- Joins a crane's lift cylinder to its pins. The same eye serves both ends, and the datum is the pin's axis.
- Pin 30 mm, in two bushes of 34 mm outside diameter, each 25 mm long.
- Side faces of the neighbours: 60 mm apart at the lower end, 61 mm at the upper.
- At the lower end a steel plate lies 32 mm below the pin's axis, and the eye swings above it.
- It is welded to the cylinder's base, 70 mm across, or to the rod, 35 mm across. Either starts 34 mm from the axis.
- Load: 56.5 kN push and 37.3 kN pull.
- Rain and grit, with slow swinging under load.
- 120 a year for 60 machines.

Both ends carry the same force on the same pin, so one shape covers them. I mill it from an S355 block, which welds well to base and rod. The eye's radius is 28 mm and clears the plate below by 4 mm. Its 59 mm thickness nearly fills the 60 mm gap, so the eye can't wander along the pin.

The two bushes bear 56.5 kN over 30 × 50 mm, or 38 MPa. Round the 34 mm bore 11 mm of steel remain on each side. A pull of 37.3 kN over 2 × 11 × 59 mm gives 29 MPa.

The neck ends 36 mm wide at 34 mm from the pin, just wider than the rod. The bore is drilled under size and finished after welding, when the heat can no longer pull it out of line.

The part in OpenSCAD (millimetres):

```openscad
// Lift eye.

$fn = 96;

LIFT_PIN = 30;
LIFT_EYE = [56, 59];
LIFT_EYE_NECK = 34;

// A round eye on a neck that runs to x = neck and is foot wide there.
module eye_section(r, neck, foot) {
    hull() {
        circle(r);
        translate([0, -foot / 2]) square([neck, foot]);
    }
}

linear_extrude(height = LIFT_EYE[1], center = true)
    difference() {
        eye_section(LIFT_EYE[0] / 2, LIFT_EYE_NECK, 36);
        circle(d = LIFT_PIN + 4);
    }
```
